Background: an output shaft in a sealed underwater drive runs in one bearing, and this piece clamps the bearing's inner ring to the shaft. The datum is the bearing's rear face; distances run rearwards.
- Shaft: M30 x 0.75 external thread up to 3.5 mm back, the last 0.5 mm chamfered.
- Inner ring: 41.5 mm outside. The fixed outer ring starts at 41.9 mm and must not be touched.
- A gear cup, fitted afterwards, has its wall 4.5 mm back; leave it at least 1 mm.
- Loads: a tipping moment of 35 N m at the peak, and a pull of about 80 N from head and payload. Sea pressure pushes the other way, onto the shaft's shoulder.
- It must tighten and loosen from behind, with the shaft in place.
- Dry air, -10 to 50 °C.
- 300 a year.

Only 3.5 mm of length is free behind the bearing, too little for a hexagon with a washer. A thin round nut with spanner holes fits: 3.2 mm wide, which leaves 1.3 mm to the gear cup.

The fine thread gets four turns into the 3 mm that engage. Tipping loads one side of it most: with half the length as metal, 35,000 / (3.14 x 15² x 3 x 0.5) = 33 MPa in shear, and the 80 N pull adds less than 1.

The outside is 40 mm. It covers the inner ring's face nearly to the rim, yet stays 0.95 mm short of the fixed outer ring. Four 2.5 mm holes on a 35.2 mm circle sit near the middle of the width, with 1.35 mm to the thread and 1.15 mm to the rim.

It is turned from 303, which cuts cleanly at this fine pitch and stays dry in use. Nothing in its shape keeps it from working loose as the drive reverses, so its thread gets medium thread lock, kept out of the bearing. That also guards against galling on the shaft, which is of 316, and still lets the nut be undone.

The part in OpenSCAD (millimetres):

```openscad
// Lock nut. z = 0 is the face that bears on the bearing's rear face; rearwards is -z.

$fn = 96;

SEAM = 0.2;
ROLLER_ID = 30;
SPANNER_D = 2.5;
NUT_OD = 40;
NUT_W = 3.2;
NUT_HOLES = 4;
NUT_HOLE_CIRCLE = 35.2;
eps = 0.01;


module blank() {
    rotate_extrude()
        polygon([
            [ROLLER_ID / 2, 0],
            [ROLLER_ID / 2, -NUT_W],
            [NUT_OD / 2 - SEAM, -NUT_W],
            [NUT_OD / 2, -NUT_W + SEAM],
            [NUT_OD / 2, -SEAM],
            [NUT_OD / 2 - SEAM, 0]
        ]);
}


module drilled(d, depth) {
    translate([0, 0, -depth - eps])
        cylinder(d = d, h = depth + 2 * eps);
}


module nut() {
    difference() {
        blank();
        for (i = [0 : NUT_HOLES - 1])
            rotate([0, 0, i * 360 / NUT_HOLES])
                translate([NUT_HOLE_CIRCLE / 2, 0, 0])
                    drilled(SPANNER_D, NUT_W);
    }
}

nut();
```
